Background: a painted steel shell of about 10 kg drops over the frame of a warehouse robot and stands on six small supports along its side walls. Each support is to be designed for 3,000 pieces a year.

Requirements:
- The shell's wall is 1.2 mm steel. The support joins its inner face, with no mark or fastener visible outside.
- It rests on a steel base plate 3 mm thick, whose edge lies 7.8 mm inside that face.
- The plate's top is 22 mm above the shell's lower edge; the support must not show below that edge.
- It is held by an M5 thread that passes down through a 9 mm hole in the plate, 20.8 mm from the wall's inner face. The nut goes on from below, over a washer 15 mm across and 2 mm thick that bridges the hole.
- Load: a sixth of the shell's weight.

The load is only about 16 N, so the joints decide the shape. An angle of 3 mm DC01 does it: one leg lies on the base plate, the other hangs down the wall and is welded there from inside.

Each piece is 30 mm wide. The flat leg reaches 30 mm in, which leaves 9.2 mm beyond the stud's centre. The upright leg measures 22 mm from the top, so it ends 3 mm above the shell's edge and stays hidden. Being 3 mm thick, with an inside bend radius of 3 mm, it passes the edge of the base plate with 1.8 mm to spare at the plate's top face and 4.8 mm at its underside.

A stud points down from the flat leg, so the shell is lowered on, and washers and nuts are added from below. Its hole is reamed to 4.97 mm, with 3 mm of seat. That only places the stud: an M5 thread measures 4.83 to 4.98 mm over its crests, so most studs would sit loose, and the nut would turn them or draw them out. Each stud must therefore be welded to the leg round its upper end, before the shell is painted. The 9 mm hole in the plate then absorbs 2 mm of welding error all round. At the full 2 mm the plate's edge reaches 0.2 mm under the bend, which has dropped less than 0.01 mm there, so the leg still lies flat.

CAD program (CadQuery, mm):

```python
"""Shell tab. Its back lies on the wall at y = 0, and z = 0 is the ground under the robot, 49 mm below the shell's lower edge. The shell stands on six of these, whose studs pass through the base plate."""

import cadquery as cq

SKIN = 1.2
TAB_SIZE = (30, 30, 22)
TAB_T = 3
TAB_STUD_INSET = 22
TAB_STUD_SEAT = 4.97
PLATE_Z = 68
PLATE_T = 3
FLOOR_Z = PLATE_Z + PLATE_T

TAB_TOP = FLOOR_Z + TAB_T

wide, reach, drop = TAB_SIZE

# a sheet folded square, with an inside radius of one thickness
part = (
    cq.Workplane("YZ")
    .moveTo(-reach, TAB_TOP)
    .lineTo(-2 * TAB_T, TAB_TOP)
    .tangentArcPoint((0, TAB_TOP - 2 * TAB_T), relative=False)
    .lineTo(0, TAB_TOP - drop)
    .lineTo(-TAB_T, TAB_TOP - drop)
    .lineTo(-TAB_T, TAB_TOP - 2 * TAB_T)
    .tangentArcPoint((-2 * TAB_T, TAB_TOP - TAB_T), relative=False)
    .lineTo(-reach, TAB_TOP - TAB_T)
    .close()
    .extrude(wide / 2, both=True)
)

# stud seat
part = (
    part.copyWorkplane(cq.Workplane("XY", origin=(0, 0, TAB_TOP)))
    .pushPoints([(0, SKIN - TAB_STUD_INSET)])
    .hole(TAB_STUD_SEAT)
)

result = part
```
